Each leg of a drone's landing gear leans 37.4° from the vertical and ends below a horizontal mounting flange. A piece is needed to join the two.

Datum: the point where the leg's axis meets the flange's underside.

- Leg: aluminium tube, 30 mm outside, 1.2 mm wall, cut square 13 mm short of the datum along its axis.
- Flange: aluminium plate 4 mm thick, 24 mm radius round the datum.
- Landing load: 200 N vertical per leg, which bends the top of the leg with up to 20 N m.
- All three are welded in a jig and coated together. Heat softens the alloy beside each weld.
- Room: 50 mm diameter round the leg, beside the head of the thumb screw that holds the flange; nothing limits it downward for 100 mm.

800 a year.

The leg's thin wall would be softened just where bending is greatest if it were welded straight to the flange. A sleeve over its end puts more metal there. Tube of 35 mm with a 2.4 mm wall has a 30.2 mm bore, so the leg slides in without machining, provided that the tube is bought to a bore of 30.2 to 30.4 mm. Ordinary tolerances on diameter and wall could use up the gap of 0.2 mm. The sleeve's section modulus is 1876 mm³, against 752 for the leg. At 20 N m that is 11 MPa instead of 27.

The upper end is mitred at 37.4° to lie flat under the flange. The cut is an oval 44 mm long, which leaves 2 mm of plate at each end for the weld. The lower end is square.

Length along the axis is 45 mm, so the leg sits 32 mm deep and its weld lies well below the flange's.

6061-T6 matches the parts it is welded to. One mitre and one square saw cut make the piece.

CAD program (CadQuery, mm):

```python
"""Leg socket. The origin is the datum; z runs up the leg's axis, so the flange's underside lies tilted."""

import math
import cadquery as cq

ARM_Z = 565
SHELL_WALL = 2
CLAMP_H = 22.5
LOWER_T = 3
FLOOR_Z = -CLAMP_H - LOWER_T
BELLY_Z = FLOOR_Z - SHELL_WALL
LEG_TOP = (128, 150, ARM_Z + BELLY_Z - 4)
LEG_CORNER = (290, 505, 23)
LEG_SOCKET_D = 35
LEG_SOCKET_WALL = 2.4
LEG_SOCKET_L = 45


def ring(outer, bore, length):
    return cq.Workplane("XY").circle(outer / 2).circle(bore / 2).extrude(length)


LEG_WAY = (cq.Vector(*LEG_TOP) - cq.Vector(*LEG_CORNER)).normalized()  # up the leg's axis, here with z vertical and the flange level
LEG_LEAN = math.degrees(math.acos(LEG_WAY.z))

above_flange = (
    cq.Workplane("XY")
    .rect(4 * LEG_SOCKET_L, 4 * LEG_SOCKET_L)
    .extrude(2 * LEG_SOCKET_L)
    .rotate((0, 0, 0), (0, 1, 0), LEG_LEAN)
)

socket = (
    ring(LEG_SOCKET_D, LEG_SOCKET_D - 2 * LEG_SOCKET_WALL, 2 * LEG_SOCKET_L)
    .translate((0, 0, -LEG_SOCKET_L))
    .cut(above_flange)
)

result = socket
```
